Oil level in a machine's two gear rooms is read through round glasses, and each glass needs a frame that holds it down and seals it. The flat seat is the floor of a round recess in a curved wall, 56 mm across and 4 mm deep at its middle, with a 24 mm sight hole in the middle and four M4 threads on a 38 mm circle. The glass is a bought disc, 30 mm across and 3 mm thick. It lies on an O-ring of 26 mm bore and 1.5 mm cord, which rests on the seat. Frame and screw heads may rise 15 mm above the seat. The oil has no pressure; outside there is coolant, and chips are wiped off by hand. At two for each machine, 600 are needed a year.

Coolant and wiping would soon spoil paint on so small a part, so I turn it from stainless steel 303, drill it and polish it.

The depth of the inner recess does the sealing. It is 4.2 mm: 3 mm for the glass and 1.2 mm for the 1.5 mm O-ring, which is squeezed by 20 %. The frame seats metal to metal on the floor, so tightening the screws harder can't crush the ring or crack the glass.

The recess is 30.2 mm across. A lip with a 26 mm opening holds the rim of the glass and leaves the 24 mm sight hole fully visible.

Outside, the frame is 55 mm across and 6 mm thick, so it stands 2 mm out at the middle and more where the wall curves away. Its outer edge is rounded to 1.5 mm for wiping. The four 4.5 mm screw holes keep 1.65 mm of wall toward the glass.

CAD program (FreeCAD, mm):

```python
"""Bezel."""

import math

import FreeCAD as App
import Part
from FreeCAD import Vector

EDGE = 0.5
CLEARANCE = {3: 3.4, 4: 4.5, 5: 5.5, 6: 6.6, 8: 9, 10: 11, 12: 13.5}

BEZEL_D = 55
BEZEL_T = 6
GLASS = (30, 3)

outer_r = BEZEL_D / 2
window_r = 26 / 2
seat_r = (GLASS[0] + 0.2) / 2
seat_z = GLASS[1] + 1.2

# Half section, with its edges chamfered or rounded
lower = Part.makePolygon([
    Vector(seat_r + EDGE, 0, 0),
    Vector(outer_r - 0.3, 0, 0),
    Vector(outer_r, 0, 0.3),
    Vector(outer_r, 0, BEZEL_T - 1.5),
])
rounding = Part.Arc(
    Vector(outer_r, 0, BEZEL_T - 1.5),
    Vector(
        outer_r - 1.5 + 1.5 * math.cos(math.radians(45)),
        0,
        BEZEL_T - 1.5 + 1.5 * math.sin(math.radians(45)),
    ),
    Vector(outer_r - 1.5, 0, BEZEL_T),
).toShape()
upper = Part.makePolygon([
    Vector(outer_r - 1.5, 0, BEZEL_T),
    Vector(window_r + EDGE, 0, BEZEL_T),
    Vector(window_r, 0, BEZEL_T - EDGE),
    Vector(window_r, 0, seat_z),
    Vector(seat_r, 0, seat_z),
    Vector(seat_r, 0, EDGE),
    Vector(seat_r + EDGE, 0, 0),
])
section = Part.Face(Part.Wire(lower.Edges + [rounding] + upper.Edges))
bezel = section.revolve(Vector(0, 0, 0), Vector(0, 0, 1), 360)

window_screws = []
for angle in (45, 135, 225, 315):
    a = math.radians(angle)
    window_screws.append(
        Part.makeCylinder(
            CLEARANCE[4] / 2,
            BEZEL_T + 2,
            Vector(19 * math.cos(a), 19 * math.sin(a), -1),
        )
    )

result = bezel.cut(window_screws)
Part.show(result)
```
